A drone of up to 67 kg lands on two aluminium skid tubes. Something soft is wanted at both ends of each tube, to quiet the touchdown and grip smooth ground.

- The skid is a 20 mm round tube, 812 mm long, with a push-in plug at each end that is fitted afterwards.
- A nylon joint sits on the tube from 210 mm inward of each end. Its body has a radius of 13.3 mm and should not be the first to touch.
- It must stay on without glue, and a farmer must be able to replace it by hand.
- Mud, wash water and stubble.

Make 12,000 a year.

Foam tube does this with no tool at all: it is extruded by the metre and sawn to length.

The outside diameter is 32 mm. That puts the contact 16 mm below the skid's axis, 2.7 mm lower than the nylon joint, so the foam meets the ground first. In a hard landing it gives way until the joint helps to carry, which also keeps the foam from being crushed flat.

The bore is 19 mm on a 20 mm tube. The foam is stretched by 1 mm and grips without glue, yet a worn piece pulls off by hand once the plug is out. The wall comes out at 6.5 mm.

A length of 200 mm fills nearly all the room beside the joint, leaving 10 mm, and spreads the load on soft soil.

The part in CadQuery (millimetres):

```python
"""Skid foam."""

import cadquery as cq

GEAR_D = 20
FOAM_D = 32
FOAM_L = 200

FOAM_WALL = (FOAM_D - GEAR_D + 1) / 2

result = (
    cq.Workplane("XY")
    .circle(FOAM_D / 2)
    .circle(FOAM_D / 2 - FOAM_WALL)
    .extrude(FOAM_L)
)
```
